Shows from above which way an actuator's shaft has turned, and covers the shaft's end.

- Datum: the shaft's top face, z up.
- Shaft: 20 mm across, with a slot 4 mm wide and 4 mm deep right across its top, and an M6 thread in its centre. The slot lies along the pipe when the valve is shut.
- The actuator's flat top is at z = -20 and stands still.
- A circlip on the shaft reaches 14.4 mm from the axis, up to z = -17.
- It turns by 90 degrees with the shaft and must not slip on it.
- It comes off with one tool when a switch box takes its place.
- Rain, sun, 0 to 50 °C; no load beyond a knock.
- 2,000 a year.

A dome moulded in black ABS covers the shaft's end. It is 47 mm across with 2 mm walls, so it passes well outside the circlip. Its rim ends at z = -19, 1 mm above the fixed top.

Two keys, 3.9 mm wide and 3 mm deep, drop into the shaft's slot and turn the dome, so the screw only holds it down. That is one M6 screw in a 12 mm well, where its head lies sunk. The well's 2 mm floor rests on the shaft.

Two raised pointers stand 12.5 mm from the axis, one on either side of the slot. They therefore lie along the pipe when the valve is open, which is common practice. Over the slot they would lie along the pipe when the valve is shut. A label on the actuator would not cure that: whoever reads the pointers by habit would take an open valve for a shut one, and might open a pipe under pressure.

Black pointers on a black dome are hard to see, so their tops are painted white. That is one more step after moulding, with an outdoor paint that holds on ABS.

Moulding asks for an even wall and for draft on keys, well and pointers. The gate is at the rim.

The part in CadQuery (millimetres):

```python
"""Indicator. A dome over the shaft's top, which is z = 0; two keys lie in its slot."""

from math import radians, tan
import cadquery as cq

Z = cq.Vector(0, 0, 1)
SIDES = (-1, 1)
TOP_SHAFT = 20
INDICATOR_D, INDICATOR_H, INDICATOR_BAND = 47, 27, 13


def cone(d, at, way, length, draft):
    """A moulded boss or core that narrows from d by its draft."""
    end = d / 2 - length * tan(radians(draft))
    return cq.Workplane(obj=cq.Solid.makeCone(d / 2, end, length, cq.Vector(*at), way))


def dome(wall):
    r, low, top = INDICATOR_D / 2 - wall, 1 - TOP_SHAFT, INDICATOR_H + 1 - TOP_SHAFT - wall
    band = low + INDICATOR_BAND - wall
    return (
        cq.Workplane("XZ")
        .moveTo(10, top)
        .radiusArc((r - 1.5, band), 20 - wall)
        .lineTo(r - 0.5, band)
        .lineTo(r, low)
        .lineTo(0, low)
        .lineTo(0, top)
        .close()
        .revolve(360, (0, 0, 0), (0, 1, 0))
    )


top = INDICATOR_H + 1 - TOP_SHAFT
indicator = dome(0)
for s in SIDES:  # pointers, across the slot; their tops are painted white
    indicator = indicator.union(cone(6, (s * 12.5, 0, 0), Z, top - 0.5, 3))
indicator = (
    indicator.cut(dome(2))
    .union(cone(16, (0, 0, top - 1), -Z, top - 1, 1.5))
    .cut(cone(12, (0, 0, top), -Z, top - 2, 1.5))
    .cut(cq.Workplane("XY").circle(6.4 / 2).extrude(2))
)
keys = cq.Workplane("XY").rarray(1, 11, 1, 2).rect(3.9, 3).extrude(-3, taper=1)
indicator = indicator.union(keys)

result = indicator
```
